In each of two 19 mm bores of an aluminium guide block sit two linear ball bushes. Circlips hold them from outside; your piece keeps them apart from inside.

With both bushes against their circlips, their inner ends are 31 mm apart. Each bush has a hardened sleeve, 19 mm outside and 16 inside, and within it a plastic ball retainer that must not be pressed. A 10 mm rod passes through the middle and must never touch your piece. The axial force is only the bushes' own friction, a few newtons. The circlips must snap in without being forced. Dry, clean and closed off by seals.

We use two a unit, so 1,000 a year.

The load is almost nothing; what counts is length and where the ends touch. A plain tube does the job. It is skimmed from 6061-T6 tube, parted off and faced to length. Being aluminium like the block, it grows with it when warm and takes up none of the end play.

The length is 30.9 mm. The 0.1 mm left over lets the circlips snap in, and limits how far a bush can creep.

The outside is 18.8 mm, so it slides into the 19 mm bore by hand. The inside is 16 mm, the same as the bush's sleeve, so the ends press on steel and not on the retainer. That also leaves 3 mm all round the rod. The outer edges have a 0.3 mm chamfer.

CAD program (build123d, mm):

```python
"""Bush spacer."""

from build123d import *

EDGE = 0.3  # broken edges
BLOCK_L = 101
BUSH_L = 29
BUSH_SINK = 6
CAGE_D, SPACER_D, SPACER_PLAY = 16, 18.8, 0.1
SPACER_L = BLOCK_L - 2 * (BUSH_SINK + BUSH_L) - SPACER_PLAY
UP = (Align.CENTER, Align.CENTER, Align.MIN)

with BuildPart() as spacer:
    Cylinder(SPACER_D / 2, SPACER_L, align=UP)
    chamfer(spacer.edges().filter_by(GeomType.CIRCLE), EDGE)
    Hole(CAGE_D / 2)

result = spacer.part
```
